- Covers the rear of a harvester's engine room and carries the air cleaner and the exhaust filter.
- It lies on two rails, 50 wide and 1,080 apart between centres. Datum: the front fixing point on the left rail, with x to the rear and y to the right.
- M8 fixing points: x 0 and 260 on both rails.
- Exhaust filter: 38.5 kg, centred at x 140, y 345. Air cleaner: 6.8 kg, at x 180, y 845.
- Below each, a flexible sleeve of up to 102 diameter passes through to the engine.
- Each unit stands on two feet, with M8 bolts 135 ahead of and behind its centre. They are fitted from above.
- Hot and oily underneath; 300 a year.

Everything here is a hole pattern in a flat surface, so the lid is one laser-cut plate of S235, 4 thick, with two edges folded up for strength. It is 390 x 1,130 x 40 over all, with corners rounded at 15. It covers the full width of both rails.

Two holes of 120 leave at least 9 round the sleeves. Four holes of 9 take the fixing bolts. The units' feet get M8 blind rivet nuts in holes of 11, because the underside is out of reach once the lid is on; 4 mm suits their grip.

Both units and the plate's own weight bend it by about 110 N m at the filter. A flat plate would have 248 of metal left between the holes, and 166 MPa in it. Stiffness would be its weak side: with the rails as simple supports, it would sag about 25 mm. Nor would it be strong enough on a moving harvester: a jolt of 2 g would double the stress to 332 MPa, past the 235 at which S235 yields, and the lid would stay bent.

So both edges that run from rail to rail are folded up, 40 high over all and within the 390. With an inside radius of 8 the fold takes up 12, and clears the filter's front foot, which ends 20 from the edge, by 8. The same load at rest gives about 30 MPa, and a sag of under 1 mm; the jolt of 2 g gives about 60 MPa.

The folds stop 20 short of the plate's ends. That keeps them 11 clear of the grain tank's cover, which reaches over the rear right corner, and they still stand on 30 of each rail.

The part in build123d (millimetres):

```python
"""Engine room lid. The brief's datum lies at x 540, y -45 here, and the top of the rails at z 1420."""

from functools import cache
from typing import NamedTuple
from build123d import *

X, Y, Z = Vector(1, 0, 0), Vector(0, 1, 0), Vector(0, 0, 1)
HERE = Location()
CUT = Mode.SUBTRACT
CLEARANCE = {3: 3.4, 4: 4.5, 5: 5.5, 6: 6.6, 8: 9, 10: 11, 12: 13.5, 16: 17.5, 20: 22}
RIVET_NUTS = {8: (11, 20), 12: (16.1, 28)}  # hole and length, for walls of 3 to 6 and of 5 to 8; threads of 10 and 16 leave 4 of shank to bulge behind the thickest


def along(point, way, across=None):
    """A place whose z axis points the given way."""
    way = Vector(way).normalized()
    across = across or (X if abs(way.X) < 1e-6 else Y if abs(way.Y) < 1e-6 else Z.cross(way))
    return Location(Plane(point, x_dir=across, z_dir=way))


def level(z):
    return Plane.XY.offset(z)


def span(x0, x1, y0, y1, corner=0):
    return [(x0, y0, corner), (x1, y0, corner), (x1, y1, corner), (x0, y1, corner)]


class Screws(NamedTuple):
    """Screws of one size that go in the same way; seats lie under their heads, in each of the given frames."""

    size: int
    length: float
    way: Vector
    seats: list
    frames: list = [HERE]

    @property
    def places(self):
        return [frame * along(seat, -Vector(self.way)) for frame in self.frames for seat in self.seats]

    def sunk(self, grip):
        return [place * Pos(0, 0, -grip) for place in self.places]

    def nuts(self, grip):
        return [place * Pos(0, 0, -grip) * Rot(180, 0, 0) for place in self.places]


def grip(x, z, width=90, height=28):
    return span(x - width / 2, x + width / 2, z - height / 2, z + height / 2, 10)


ROOM_Z = 1395
CAB_Y = (-45, 1035)
ROOM_LID_Z = ROOM_Z + 25
ROOM_LID_BOLTS = Screws(8, 25, -Z, [(x, y, ROOM_LID_Z + 4) for x in (540, 800) for y in CAB_Y])
CLEANER, MUFFLER = (720, 800), (680, 300)
CANISTER_BOLTS = Screws(8, 25, -Z, [(x + d, y, ROOM_LID_Z + 10) for x, y in (CLEANER, MUFFLER) for d in (-135, 135)])


def outline(points):
    """A flat face through (x, y) corners; a third number rounds that corner."""
    face = Face(Wire.make_polygon([p[:2] for p in points]))
    for radius in {p[2] for p in points if len(p) > 2 and p[2]}:
        spots = [Vector(p[:2]) for p in points if p[2:] == (radius,)]
        face = face.fillet_2d(radius, [v for v in face.vertices() if any((Vector(v) - s).length < 1e-4 for s in spots)])
    return face


def plate(plane, points, thickness, mode=Mode.ADD):
    """Extrudes an outline from a sketch plane."""
    extrude(plane * outline(points), amount=thickness, dir=plane.z_dir, mode=mode)


def bores(plane, centres, d, depth):
    """Round holes from a sketch plane, as deep to either side."""
    add([Solid.make_cylinder(d / 2, 2 * depth, plane.shift_origin(plane.from_local_coords(c)).offset(-depth)) for c in centres], mode=CUT)


def folded_section(line, thickness, radius):
    """The section of a sheet whose one face follows the line; the metal lies to its left. A third number is that bend's radius."""
    points = [Vector(p[:2]) for p in line]
    ways = [(b - a).normalized() for a, b in zip(points, points[1:])]
    faces = [[points[0]], [points[0] + Z.cross(ways[0]) * thickness]]
    faces = [[tuple(p[0])[:2]] for p in faces]
    for given, corner, u, v in zip(line[1:], points[1:], ways, ways[1:]):
        inside = given[2] if len(given) > 2 else radius
        radii = (inside + thickness, inside) if u.cross(v).Z > 0 else (inside, inside + thickness)
        for face, spot, r in zip(faces, (corner, corner + Z.cross(u + v) * (thickness / (1 + u.dot(v)))), radii):
            face.append((spot.X, spot.Y, r))
    faces[0].append(tuple(points[-1])[:2])
    faces[1].append(tuple(points[-1] + Z.cross(ways[-1]) * thickness)[:2])
    return outline(faces[0] + faces[1][::-1])


def bend_radius(thickness):
    return thickness if thickness < 3 else 2 * thickness


def flange(plane, start, end, thickness, height, up=True):
    """A square flange on the edge of a plate that runs anticlockwise from start to end; height from the plate's near face."""
    a, b = (plane.from_local_coords(p[:2]) for p in (start, end))
    radius, out = bend_radius(thickness), (b - a).cross(plane.z_dir).normalized()
    line = [(-1, 0), (radius + thickness, 0), (radius + thickness, height)] if up else [(-1, 0), (radius, 0), (radius, -height)]
    extrude(Plane(a, out, a - b) * folded_section(line, thickness, radius), amount=(b - a).length, dir=b - a)


def clearance_holes(screws, at=HERE):
    add([at.inverse() * p * Solid.make_cylinder(CLEARANCE[screws.size] / 2, screws.length + 1, Plane((0, 0, 1), X, -Z)) for p in screws.places], mode=CUT)


def rivet_holes(screws, grip, at=HERE):
    d, length = RIVET_NUTS[screws.size]
    add([at.inverse() * p * Solid.make_cylinder(d / 2, length, Plane((0, 0, 1), X, -Z)) for p in screws.sunk(grip)], mode=CUT)


@cache
def make_engine_room_lid():
    """Its front and rear edges are folded up, or a jolt would bend it for good."""
    with BuildPart() as piece:
        fold = bend_radius(4) + 4
        x0, x1, y0, y1 = 510 + fold, 900 - fold, CAB_Y[0] - 25, CAB_Y[1] + 25
        plate(level(ROOM_LID_Z), span(x0, x1, y0, y1, 15), 4)
        for start, end in (((x0, y1 - 20), (x0, y0 + 20)), ((x1, y0 + 20), (x1, y1 - 20))):  # they end short of the grain tank's cover
            flange(level(ROOM_LID_Z), start, end, 4, 40)
        bores(level(ROOM_LID_Z), [CLEANER, MUFFLER], 120, 10)
        clearance_holes(ROOM_LID_BOLTS)
        rivet_holes(CANISTER_BOLTS, 6)
    return piece.part


result = make_engine_room_lid()
```
